- A pair of these carries a sliding motor bracket inside a cast case. Sliding the motor sets the machine's speed.
- Datum: the inner face of the left rib, which is left as cast and leans 0.7° from square to the rod. The rib has an M6 thread right through, at least 9 mm long.
- The right wall begins about 121 to 123 mm from the datum and ends at 130 to 131 mm, where nothing may stick out. It has a reamed 8 mm hole.
- The bracket is 72 mm wide, with an 8 mm reamed bore for one rod and an 8.2 mm hole for the other, and moves 26 mm by hand now and then.
- Load on the pair: about 10 N of weight and 12.5 N of sideways push.
- It must go in from outside, through the right wall, after the bracket is in place.
- Dry, with fine dust. 4,000 a year.

The rod has to pass the right wall and the bracket, then fix itself in the left rib. So it is one straight bar with a thread at the front and a screwdriver slot at the back.

I use bright steel bar of 7.94 mm, whose drawn surface slides in both holes without grinding. The body is 130 mm long and ends level with the outside of the wall or just below it. The M6 end is 8.5 mm long. A 1.6 mm relief behind the thread lets the shoulder reach the rib. As the cast face leans 0.7°, the shoulder touches it at one edge and stands 8 × tan 0.7° = 0.1 mm off at the other. So the rod is only nipped up lightly, with thread locker on the M6 end: hard tightening would bow it and could make the bracket bind.

Even if one rod took the whole 23 N in mid-span, it would sag 23 × 122³ / (48 × 205,000 × 195) = 0.02 mm. The slot is 1.2 mm wide and 2 mm deep. Zinc plating of only 5 µm keeps the sliding fit.

CAD program (CadQuery, mm):

```python
"""Guide rod."""

import cadquery as cq

ROD_L, ROD_TIP, ROD_SLOT = 130, 8.5, (1.2, 2)  # the rods are screwed into the left rib, which also stops the motor
ROD_D, TIP_D, EDGE = 7.938, 6, 0.3
GROOVE_D, GROOVE_W = 4.7, 1.6

width, depth = ROD_SLOT

tip = (
    cq.Workplane("XY", origin=(0, 0, -ROD_TIP))
    .circle(TIP_D / 2)
    .extrude(ROD_TIP - GROOVE_W)
    .faces("<Z")
    .edges()
    .chamfer(EDGE)
)
neck = cq.Workplane("XY", origin=(0, 0, -GROOVE_W)).circle(GROOVE_D / 2).extrude(GROOVE_W)
slot = cq.Workplane("XY", origin=(0, 0, ROD_L - depth)).rect(width, 10).extrude(depth)

rod = (
    cq.Workplane("XY")
    .circle(ROD_D / 2)
    .extrude(ROD_L)
    .faces("<Z or >Z")
    .edges()
    .chamfer(EDGE)
    .union(neck)
    .union(tip)
    .cut(slot)
)

result = rod
```
